The camera pod of a pipe crawler tilts on two trunnions, one in each cheek of a fork. One of these pieces sits in each cheek; it must guide the trunnion and keep water out and gas in. Distances run outward from the cheek's inner face.
- Cheek: seat 24 mm in diameter, 7 mm deep.
- Trunnion: 14 mm ground land up to 3.6 mm, then a taper to a 12.8 mm shoulder at 4.7 mm, then a 9.96 mm journal to 6.9 mm. A gear turns just beyond, from 7.1 mm.
- Moving seal: double-acting, for a closed groove 14 x 18.9 x 2.2 mm. It must lie on the land.
- Load in a fall: 400 N along the axis on one piece, or 200 N across it.
- Motion: slow, 135 degrees each way.
- Pressure: 1 bar from either side.
- 300 a year.

Slow turning suits a plain bearing, and the seal leaves only about 2 mm of length for it, too little for a ball bearing. The piece is phosphor bronze, turned outside, inside and in both grooves in one chucking, so that seal and journal run true to each other. Then it is parted and faced to 7 mm, the depth of the seat.

Seal and bearing share that length. The seal groove starts at 0.8 mm and ends at 3 mm, well on the land. From 4.8 mm on the bore is 10 mm, with about 2 mm of bearing: 200/(10 x 2) = 10 MPa.

The step at 4.8 mm is the thrust face, 0.1 mm off the trunnion's shoulder. It touches between 10.4 and 12.8 mm diameter, 44 mm², so a fall presses it with 9 MPa.

Outside, the bush is 24.02 mm for a press fit. A groove for a 1 mm O-ring closes the leak path behind it.

The part in CadQuery (millimetres):

```python
"""Tilt bush. A plain bearing, which a knock on the pod doesn't dent. A closed groove in it holds a seal that works both ways. z = 0 is the cheek's face."""

import cadquery as cq

GROOVE = {1: (1.5, 0.78), 1.5: (2, 1.15), 2: (2.5, 1.55)}            # seal cord: groove width and depth
EDGE = 0.3
TIGHT = 0.02
END_PLAY = 0.1
TILT_BUSH = (10, 24, 7)
TILT_SEAL, TILT_SEAL_AT, TILT_SEAL_LEAD, BUSH_RING_AT = (14, 18.9, 2.2), 0.8, (1.2, 1.1), 1    # groove to ISO 7425-2; lead-in: less in diameter, length


def section(*points):
    """The half section of a round piece, from corners (diameter, z)."""
    return cq.Workplane("XZ").polyline([(d / 2, z) for d, z in points]).close()


def groove_section(d0, d1, z0, width):
    return section((d0, z0), (d1, z0), (d1, z0 + width), (d0, z0 + width))


def shaft_groove(bore, z0, cord=1.5):
    """The groove for an O-ring that seals in a bore."""
    return groove_section(bore - 2 * GROOVE[cord][1], bore + 1, z0, GROOVE[cord][0])


BUSH_END = TILT_BUSH[2]
TRUNNION_LAND_END = TILT_SEAL_AT + TILT_SEAL[2] + 0.6
THRUST_AT = TRUNNION_LAND_END + TILT_SEAL_LEAD[1]
BUSH_MOUTH = TILT_SEAL[0] + 0.3

bore, d, face = TILT_BUSH[0], TILT_BUSH[1] + TIGHT, THRUST_AT + END_PLAY
result = (
    section((BUSH_MOUTH, 0), (d, 0), (d, BUSH_END - EDGE), (d - 2 * EDGE, BUSH_END), (bore, BUSH_END), (bore, face + 0.2), (bore + 0.4, face), (BUSH_MOUTH, face))
    .revolve(360, (0, 0, 0), (0, 1, 0))
    .cut(groove_section(TILT_SEAL[0], TILT_SEAL[1], TILT_SEAL_AT, TILT_SEAL[2]).revolve(360, (0, 0, 0), (0, 1, 0)))
    .cut(shaft_groove(TILT_BUSH[1], BUSH_RING_AT, 1).revolve(360, (0, 0, 0), (0, 1, 0)))
)
```
